A drone's leg carries a wheel with a lift motor in its hub, and swings 90° on the end of an arm. The datum is the wheel's centre, z outboard along its axis. The fold axis lies 81 mm away and at z = -26. The arm is 30 mm wide and 25 mm high, with the fold axis at mid-height and 19.5 mm from its end; its top must stop the leg at both ends. On one side is a servo horn, four M3 on a 14 mm circle, 19 mm from the arm's middle; on the other a 4 × 9 × 4 bearing ends 23 mm from it, against the 5.6 mm nose of a pivot hub that stands 4 mm out from the arm's side. The 250 mm wheel's back is at z = -7. Its tube has a 37.5 mm pilot and a flange behind the leg, four M3 on a 46 mm circle. A gearmotor drives the wheel 104.4 mm from its centre, at right angles to the leg on the bearing's side: gearbox 12 × 10 × 9 mm, two M1.6 screws 9 mm apart. Its cover takes one M3 screw from behind, 12 mm nearer the wheel's centre. The lift motor's three 2.6 mm leads leave the tube on the same side, across the leg's back. Standing up puts 6 N on the rim with the leg 60° from upright; the servo stalls at 3.9 N m. Eight are made yearly.

Everything here can hang behind one plane at z = -11, 4 mm clear of the wheel. I print the leg in PETG with that plane on the bed, and fork, motor seat and ring rise from it.

The plate is 6 mm thick. At the stem's 14 mm window, where 28 mm of width is left, 6 N × 0.87 × 161 mm gives about 0.84 N m and 5 MPa, low for PETG. A 14 mm wide bar reaches sideways to the gearmotor's pocket.

The fork's cheeks are 4 mm thick at the horn and 6 mm at the bearing, which needs a 4 mm seat and a lip behind it. The seat is bored to 8.95 mm after printing, for a press fit.

A 15 mm wide bridge joins the cheeks. Its edge lands on the arm when the leg is upright, its face when it is flat. So the stops, not the servo's gears, carry the lift. A gusset at the horn's cheek stiffens the bridge to within 1 mm of the arm's side, for a servo stalled against the stop.

CAD program (CadQuery, mm):

```python
"""Leg. Fork, stem, hub ring and the side bar that carries the wheel motor."""

import math
import cadquery as cq

LEG_LENGTH = 81  # fold axis to wheel axis
LEG_OFFSET = 26  # fold axis to the wheel's middle plane
M3_CLEAR = 3.4
M16_CLEAR = 2
INSERT_HOLE_L = 6.5
M3_INSERT_D = 4
LEAD_IN = 0.5
MODULE = 1.25
RING_TEETH = 187
PINION_TEETH = 20
PIVOT_SEAT_D = 8.95
PINION_R = MODULE * (RING_TEETH - PINION_TEETH) / 2
LEG_FACE, LEG_T, LEG_DISC_D = -11, 6, 54
STEM_W, STEM_X, FLARE_X, CROTCH_X = 24, -22, -43, -57
FORK_W, HORN_Y, PIVOT_Y, CHEEK_R = 46, 19, -17, 12
BRIDGE_W, GUSSET_GAP = 15, 1  # the fold stop, and the room between its gusset and the beam
STEM_WINDOW_D, STEM_WINDOW_X = 14, -41
BAR_W, SEAT_W, SEAT_BACK, SEAT_INNER, SEAT_OUTER = 14, 15, -21, 16, 8
BAR_SLOT_W, BAR_SLOT_FROM, BAR_SLOT_TO = 5, -68, -85
PHASE_WAY_W, PHASE_WAY_H, PHASE_WAY_R = 10, 2.5, 26  # ramp for the lift motor's leads
HEAD_SINK, HEAD_SINK_D = 1, 6.2
PIVOT_W = 4
PIVOT_RELIEF = 7.4
LEG_BACK = LEG_FACE - LEG_T
PILOT_D = 37.5
PILOT_PLAY = 0.3
FLANGE_PCD = 46
N20_W = 10
N20_H = 12
N20_BOX_L = 9
N20_HOLES = 9
N20_WALL, N20_PLAY, N20_SINK, N20_SINK_D, N20_BOSS_HOLE = 3, 0.3, 1.5, 3.6, 4.3  # the screws go 1.5 in and stay 0.6 short of the gears
EAR_Y = 12
N20_Z = LEG_FACE - N20_WALL
BEAM_W = 30
BEAM_H = 25
WINDOW_ROUND = 2
HORN_PCD = 14


def polar(r, degrees):
    return r * math.cos(math.radians(degrees)), r * math.sin(math.radians(degrees))


HORN_HOLES = [polar(HORN_PCD / 2, 45 + 90 * i) for i in range(4)]
FLANGE_HOLES = [polar(FLANGE_PCD / 2, 45 + 90 * i) for i in range(4)]
N20_SEATS = [(0, s * N20_HOLES / 2) for s in (-1, 1)]
COVER_SEAT = (0, -PINION_R + EAR_Y, SEAT_BACK)


def cheek_touch(point, side):
    """Where a line from the point touches the round end of the cheek."""
    dx, dz = point[0] + LEG_LENGTH, point[1] + LEG_OFFSET
    x, z = polar(CHEEK_R, math.degrees(math.atan2(dz, dx) + side * math.acos(CHEEK_R / math.hypot(dx, dz))))
    return x - LEG_LENGTH, z - LEG_OFFSET


back, half, stop_x = LEG_BACK, FORK_W / 2, -LEG_LENGTH - BEAM_H / 2
top_x, stop_z = stop_x - BRIDGE_W, BEAM_H / 2 - LEG_OFFSET

outline = [(0, STEM_W / 2), (STEM_X, STEM_W / 2), (FLARE_X, half), (CROTCH_X, half)]
leg = (
    cq.Workplane("XY", origin=(0, 0, back))
    .polyline(outline + [(x, -y) for x, y in reversed(outline)])
    .close()
    .extrude(LEG_T)
    .moveTo(0, 0)
    .circle(LEG_DISC_D / 2)
    .extrude(LEG_T)
    .moveTo(0, -PINION_R / 2)
    .rect(BAR_W, PINION_R)
    .extrude(LEG_T)
    .edges("|Z")
    .edges(cq.selectors.BoxSelector((-LEG_DISC_D / 2, -LEG_DISC_D, back), (BAR_W, LEG_DISC_D, LEG_FACE)))
    .fillet(WINDOW_ROUND * 2)
    .moveTo(STEM_WINDOW_X, 0)
    .circle(STEM_WINDOW_D / 2)
    .cutThruAll()
    .moveTo(0, (BAR_SLOT_FROM + BAR_SLOT_TO) / 2)
    .slot2D(BAR_SLOT_FROM - BAR_SLOT_TO, BAR_SLOT_W, 90)
    .cutThruAll()
)

# Cheeks: one for the servo's horn, a thicker one for the pivot bearing.
stop_touch = cheek_touch((top_x, stop_z), 1)
for inner_y, outer_y in ((HORN_Y, half), (PIVOT_Y, -half)):
    cheek = (
        cq.Workplane("XZ", origin=(0, inner_y, 0))
        .moveTo(top_x, stop_z)
        .lineTo(*stop_touch)
        .threePointArc((-LEG_LENGTH, -LEG_OFFSET - CHEEK_R), cheek_touch((FLARE_X, back), -1))
        .lineTo(FLARE_X, back)
        .lineTo(FLARE_X, LEG_FACE)
        .lineTo(top_x, LEG_FACE)
        .close()
        .extrude(inner_y - outer_y)
    )
    leg = leg.union(cheek)

# The bridge lands on the beam with its edge when upright and with its face in flight.
bridge = (
    cq.Workplane("XY", origin=(top_x + BRIDGE_W / 2, 0, LEG_FACE))
    .rect(BRIDGE_W, FORK_W)
    .extrude(stop_z - LEG_FACE)
)
leg = leg.union(bridge)

# A gusset inside the horn's cheek carries the bridge close to the beam, so that it bears the stalled servo
gusset_z = stop_z + (stop_touch[1] - stop_z) * BRIDGE_W / (stop_touch[0] - top_x)
gusset = (
    cq.Workplane("XZ", origin=(0, HORN_Y, 0))
    .polyline([(top_x, stop_z), (stop_x, gusset_z), (stop_x, stop_z)])
    .close()
    .extrude(HORN_Y - BEAM_W / 2 - GUSSET_GAP)
)
leg = leg.union(gusset)

# Seat for the N20 gearbox, 12 x 10 with two M1.6 at 9.
seat = (
    cq.Workplane("XY", origin=(0, -PINION_R + (SEAT_INNER - SEAT_OUTER) / 2, SEAT_BACK))
    .rect(SEAT_W, SEAT_INNER + SEAT_OUTER)
    .extrude(LEG_FACE - SEAT_BACK)
    .edges("|Z")
    .fillet(1)
)
gearbox = (
    cq.Workplane("XY", origin=(0, -PINION_R, N20_Z))
    .rect(N20_W + 2 * N20_PLAY, N20_H + 2 * N20_PLAY)
    .extrude(-N20_BOX_L)
)
leg = (
    leg.union(seat)
    .cut(gearbox)
    .copyWorkplane(cq.Workplane("XY", origin=(0, -PINION_R, LEG_FACE)))
    .pushPoints([(0, 0)])
    .hole(N20_BOSS_HOLE, LEG_T)
    .pushPoints(N20_SEATS)
    .cboreHole(M16_CLEAR, N20_SINK_D, N20_SINK, LEG_T)
    .copyWorkplane(cq.Workplane("YX", origin=COVER_SEAT))
    .pushPoints([(0, 0)])
    .hole(M3_INSERT_D, INSERT_HOLE_L)
)

# Hub ring: seat for the spigot, and a ramp for the three phases
leg = (
    leg.copyWorkplane(cq.Workplane("YX", origin=(0, 0, back)))
    .pushPoints(FLANGE_HOLES)
    .hole(M3_INSERT_D, INSERT_HOLE_L)
    .pushPoints([(0, 0)])
    .cskHole(PILOT_D + PILOT_PLAY, PILOT_D + PILOT_PLAY + 2 * LEAD_IN, 90, LEG_T + 1)
)
phase_way = (
    cq.Workplane("YZ")
    .polyline([(0, back), (0, back + PHASE_WAY_H), (-PILOT_D / 2 - 1, back + PHASE_WAY_H), (-PHASE_WAY_R, back)])
    .close()
    .extrude(PHASE_WAY_W / 2, both=True)
)
leg = leg.cut(phase_way)

leg = (
    leg.copyWorkplane(cq.Workplane("ZX", origin=(-LEG_LENGTH, half, -LEG_OFFSET)))
    .pushPoints(HORN_HOLES)
    .cboreHole(M3_CLEAR, HEAD_SINK_D, HEAD_SINK, half - HORN_Y + 1)
    .copyWorkplane(cq.Workplane("XZ", origin=(-LEG_LENGTH, -half, -LEG_OFFSET)))
    .pushPoints([(0, 0)])
    .cskHole(PIVOT_SEAT_D, PIVOT_SEAT_D + 2 * LEAD_IN, 90, PIVOT_W)
    .pushPoints([(0, 0)])
    .hole(PIVOT_RELIEF, half + PIVOT_Y + 1)
)

# The pivot hub's nose slides in along a groove inside that cheek
groove = (
    cq.Workplane("XY", origin=(-LEG_LENGTH, PIVOT_W - half, -LEG_OFFSET - 2 * CHEEK_R))
    .box(PIVOT_RELIEF, BEAM_W / 2, 2 * CHEEK_R, centered=(True, False, False))
)
leg = leg.cut(groove)

result = leg
```
